The sensor cable of a lifting fork carriage runs up, over a pulley under the mast's yoke, and down again. The pulley turns on the end of the pin that also carries the lift chains.

From the pin's axis and the chain sheave's outer face:
- Pin: ground steel, 24.94 mm in diameter.
- Room along the pin: 19 mm, from the turning chain sheave to a fixed end washer.
- Yoke: 54 mm above the axis.
- Cable: 4.5 mm round, rubber-sheathed, its two vertical runs 72 mm apart centre to centre. It must not climb out if it swings.
- Cable tension 23 N at first and up to 85 N as the lift chains stretch, so up to 170 N on the pin.
- About four turns per full lift, both ways, at up to 50 mm/s of cable.
- No lubrication. 300 needed a year.

With 170 N on a 25 mm pin the bearing pressure is about 0.4 MPa, so the pulley needs no bush. Acetal runs dry on ground steel and is gentle on a rubber sheath. A mould would not pay for 300 simple rounds, so it is turned from rod.

The groove's root is 67.5 mm in diameter. With the 4.5 mm cable on it, the cable's centre lies on a 72 mm circle and both runs hang straight. The groove is 8 mm wide. Its flanges rise 6.25 mm to an outside diameter of 80, so the cable lies 1.75 mm below the rim and stays in when it swings.

A width of 18 mm leaves 0.5 mm to the sheave on one side and to the washer on the other. The bore is 25.2 mm, about a quarter of a millimetre over the pin.

The model, in CadQuery:

```python
"""Cable pulley. The pin's axis is z; z = 0 is the pulley's face toward the end washer, and the chain sheave's outer face lies at z = 18.5."""

import cadquery as cq

LEAD_IN = 1
SHEAVE_PITCH_D = 72
SHEAVE_D = 80
PULLEY_W = 18
PULLEY_BORE = 25.2
FORK_CABLE_D = 4.5
PULLEY_GROOVE = (SHEAVE_PITCH_D - FORK_CABLE_D, 5, PULLEY_W - 5)


def groove(root_d, start, end, open_d):
    """A groove, from its root to the diameter at which it opens."""
    return (
        cq.Workplane("XY", origin=(0, 0, start))
        .circle(open_d / 2)
        .circle(root_d / 2)
        .extrude(end - start)
    )


def ring(bore, d, low, high, edge=LEAD_IN):
    """A chamfered ring."""
    return (
        cq.Workplane("XY", origin=(0, 0, low))
        .circle(d / 2)
        .circle(bore / 2)
        .extrude(high - low)
        .faces("|Z")
        .edges()
        .chamfer(edge)
    )


pulley = ring(PULLEY_BORE, SHEAVE_D, 0, PULLEY_W).cut(groove(*PULLEY_GROOVE, SHEAVE_D))

result = pulley
```
